- Cross member that holds the lower slide bush of a hand-raised spray tool.
- Datum: axis of the upright rail on which the tool slides; heights from this member's underside.
- Rail: 12.7 mm front to rear, 25.4 mm across. It passes straight through and must touch only the bush.
- Bush: 34 x 62 x 6 mm plastic, against the underside, held by two M4 screws from below at 23 mm either side.
- Tool side frames: inner faces 72 mm either side; this member spans between them.
- A sliding plate passes 20.6 mm behind the rail's axis, and screw heads stand 24 mm ahead of it.
- Load: 68 N front to rear at the bush, when the tool is pushed at its far edge.
- Lower stop: after 80 mm of travel the bush lands on the bracket at the rail's foot, and the tool's weight, about 20 N, then pushes up on this member.
- Paint mist and rain. One per machine, 400 machines a year.

The 68 N acts in the plane of the member, so a flat strip on edge to it is stiff enough and needs no fold. I cut it by laser from 2.28 mm 5052, which welds to the side frames.

It is 144 mm long and 36 mm wide. That width leaves 2.6 mm to the sliding plate behind. A 16 x 29 mm window clears the rail by at least 1.6 mm on every side, so only the bush touches it.

With the window taken out, the section modulus is about 449 mm3. Treated as freely supported, the strip sees 68 N x 144 / 4 / 449 = 5.5 MPa.

At the lower stop the tool's weight bends the strip flatwise, its weak way. The modulus is then (36 - 16) x 2.28² / 6 = 17.3 mm3, and the stress 20 N x 144 / 4 / 17.3 = 42 MPa, still under the 65 MPa at which even annealed 5052 yields. That holds for a tool lowered by hand. Let fall the whole 80 mm, it can bend the strip, so it must be held while its clamp is loosened.

The two 5.4 mm holes take M4 clinch nuts, so the bush's screws go in from below with no nut to hold.

The part in build123d (millimetres):

```python
"""Guide bar. Carries the lower guide so far below the upper one that the tool slides wherever it is held."""

from build123d import *

SIDES = LEFT, RIGHT = -1, 1
ABOVE = (Align.CENTER, Align.CENTER, Align.MIN)
SHEET = 2.28
CLINCH = {4: (5.4, 7.9, 2), 5: (6.4, 8.7, 2)}  # hole, body, height
TOOL_HALF = 72
GUIDE_SCREW_Y = 23
GUIDE_BAR_WIDTH = 36


def slab(plane, corners, thickness, mode=Mode.ADD):
    """An outline extruded from plane; a corner is (u, v) or (u, v, radius)."""
    with BuildSketch() as outline:
        Polygon(*[c[:2] for c in corners], align=None)
        for u, v, radius in (c for c in corners if len(c) == 3):
            fillet(outline.vertices().sort_by_distance((u, v, 0))[0], radius)
    extrude(plane * outline.sketch, thickness, dir=plane.z_dir, mode=mode)


def oblong(u0, v0, u1, v1, radius=None):
    return [(u, v, radius) if radius else (u, v) for u, v in ((u0, v0), (u1, v0), (u1, v1), (u0, v1))]


def holes(places, d, reach=8):
    """Holes through one wall, along the z axis of each place."""
    with Locations(*places):
        Hole(d / 2, reach)


def rail_way(x, height):
    """A window for the tool rail at x, with the holes for a guide's nuts at its top."""
    slab(Plane.XY, oblong(x - 8, -14.5, x + 8, 14.5, 1.5), height, Mode.SUBTRACT)
    holes([(x, s * GUIDE_SCREW_Y, height) for s in SIDES], CLINCH[4][0])


with BuildPart() as bar:
    Box(GUIDE_BAR_WIDTH, 2 * TOOL_HALF, SHEET, align=ABOVE)
    rail_way(0, SHEET)

result = bar.part
```
